- Connects the air hose of a therapy glove to its pump unit. Someone with one good, perhaps weak hand plugs it in and takes it off.
- Datum: the socket's mouth plane, on its axis.
- Socket: bore 7.9 mm at 7 mm depth, widening slightly to the mouth, 13 mm deep. Round the mouth is a bead 13 mm across and 1.8 mm wide, then a groove 11 mm across up to a flange at 4.8 mm.
- Seal: a 5.5 x 1.5 mm O-ring.
- Hose: silicone, 8.5 x 5 mm, about 1 m long, held by a crimped ferrule. It should leave sideways and be free to turn.
- The table lies 25 mm below the axis.
- Pressure up to 90 kPa pushes the plug out with 4.4 N; the hose gets tugged.
- 20,000 a year.

Weak fingers can pinch better than they can pull, so two sprung arms hold the plug and a squeeze frees it. Acetal springs back after many cycles and slides well, and one moulding holds everything.

The nose carries the O-ring 7 mm deep, with a squeeze of 20%. The arms are 6 mm wide and 1.8 mm thick, and rock on a yoke only 1.2 mm thick. Their hooks grip 0.6 mm behind the bead. They have a gentle 25° slope for pushing in and a steep 85° face for holding. They pass the bead by 0.3 mm before the flange lands, so they drop in despite moulding tolerances.

The tails are 10 mm long and flare outwards for the fingers. I estimate that 3 N opens them. A stop between them takes a harder squeeze after 1 mm, so the yoke can't be overbent.

The hose barb is 6 mm across and stands square to the nose, so the hose lies along the unit. The bead is round, and lets the elbow swivel.

The model, in CadQuery:

```python
"""Hose plug. A swivelling elbow; its two arms rock on a thin yoke. A pinch of 3 N on their tails lifts the hooks off the socket, and at 1.3% of strain the tails land on a stop."""

import math
import cadquery as cq

BARB_D, BARB_LENGTH, BARB_BORE = 5.6, 6.5, 3  # for 5 mm bore tube
HOSE_BARB_D, HOSE_BARB_BORE = 6, 3.6  # for 5 mm bore hose
SOCKET_BORE = 7.9
SOCKET_DEPTH = 13
BEAD_R = 6.5
BEAD_T = 1.8
ORING_BORE, ORING_CORD, ORING_X, PLUG_R, PLUG_REACH = 5.5, 1.5, -7, 3.9, 6
ARM_ROOT, ARM_T, ARM_WIDTH, ARM_PLAY, YOKE_T, CATCH, CATCH_IN, CATCH_OUT = 11, 1.8, 6, 0.2, 1.2, 0.6, 25, 85
CATCH_PLAY = 0.3  # by which the plug's hooks pass the socket's bead before its flange lands
TAIL_LENGTH, TAIL_FLARE, TAIL_TRAVEL, STOP_T, YOKE_FOOT, PLUG_BACK = 10, 1.2, 1, 2, 2, 9.8
PLUG_BARB = cq.Location(cq.Vector(PLUG_REACH, PLUG_R + 2, 0), cq.Vector(0, 0, 1), 90)


def barb(d=BARB_D, length=BARB_LENGTH, sunk=1.5):
    """A hose barb along +x from its root, sunk into the wall that carries it."""
    return (
        cq.Workplane("XY")
        .polyline([(-sunk, 0), (length, 0), (length, d / 2 - 0.3), (length - 2.5, d / 2), (length - 3, d / 2 - 0.2), (-sunk, d / 2 - 0.2)])
        .close()
        .revolve(360, (0, 0, 0), (1, 0, 0))
    )


def post(d, z0, z1, draft=1):
    """A round post or hole that is d across at z1, and grows by its draft toward z0."""
    grown = d / 2 + abs(z1 - z0) * math.tan(math.radians(draft))
    radii = (grown, d / 2) if z0 < z1 else (d / 2, grown)
    return cq.Workplane(obj=cq.Solid.makeCone(*radii, abs(z1 - z0), pnt=cq.Vector(0, 0, min(z0, z1))))


nose, tip, groove, back = SOCKET_BORE / 2 - 0.15, 1.5 - SOCKET_DEPTH, ORING_CORD * 0.7, ARM_ROOT + YOKE_T
inside, hook, tail = BEAD_R + ARM_PLAY, BEAD_R - CATCH, back + TAIL_LENGTH
steep, shallow = (1 / math.tan(math.radians(angle)) for angle in (CATCH_OUT, CATCH_IN))
crest = -BEAD_T - CATCH_PLAY - CATCH * steep
end = crest - 0.3 - (CATCH + ARM_PLAY) * shallow
stop = inside + TAIL_FLARE * (1 - STOP_T / TAIL_LENGTH) - TAIL_TRAVEL

plug = (
    cq.Workplane("XY")
    .polyline([
        (tip, 0), (PLUG_BACK, 0), (PLUG_BACK - 0.1, PLUG_R), (1.7, PLUG_R), (1.5, PLUG_R + 1.6), (0.05, PLUG_R + 1.6), (0, nose), (ORING_X + groove, nose),
        (ORING_X + groove - 0.05, ORING_BORE / 2), (ORING_X - groove + 0.05, ORING_BORE / 2), (ORING_X - groove, nose),
        (tip + 0.8, nose), (tip, nose - 0.6),
    ])
    .close()
    .revolve(360, (0, 0, 0), (1, 0, 0))
)

arms = (
    cq.Workplane("XZ")
    .polyline([
        (ARM_ROOT, 0), (back, 0), (back, inside), (tail, inside + TAIL_FLARE), (tail, inside + TAIL_FLARE + ARM_T), (back, inside + ARM_T),
        (end, inside + ARM_T), (end, inside), (crest - 0.3, hook), (crest, hook), (crest + (CATCH + ARM_PLAY) * steep, inside), (ARM_ROOT, inside),
    ])
    .close()
    .extrude(ARM_WIDTH / 2, both=True)
    .edges("|Y and >X")
    .fillet(0.7)
)
# The yoke's foot, and a T between the tails that stops them
foot = (
    cq.Workplane("XZ")
    .polyline([
        (PLUG_BACK - 1, 0), (tail, 0), (tail, stop), (tail - STOP_T, stop), (tail - STOP_T, STOP_T / 2), (back + 3, STOP_T / 2),
        (back + 1, YOKE_FOOT), (PLUG_BACK - 1, YOKE_FOOT),
    ])
    .close()
    .extrude(ARM_WIDTH / 2, both=True)
)
arms = (
    arms.union(foot)
    .edges(cq.selectors.BoxSelector((ARM_ROOT - 0.1, -1, YOKE_FOOT - 0.1), (back + 0.1, 1, inside + 0.1)))
    .fillet(0.5)
)
arms = arms.union(arms.mirror("XY"))

hose_barb = post(HOSE_BARB_D + 0.8, -PLUG_R - 2, 0).rotate((0, 0, 0), (0, 1, 0), 90).union(barb(HOSE_BARB_D))
hose_bore = post(HOSE_BARB_BORE - 0.3, BARB_LENGTH, -PLUG_R - 4, 0.6).rotate((0, 0, 0), (0, 1, 0), 90)
bore = post(BARB_BORE - 0.1, tip, PLUG_REACH, 0.6).rotate((0, 0, 0), (0, 1, 0), 90)

result = (
    plug.union(arms)
    .union(cq.Workplane(obj=hose_barb.val().moved(PLUG_BARB)))
    .cut(cq.Workplane(obj=hose_bore.val().moved(PLUG_BARB)))
    .cut(bore)
)
```
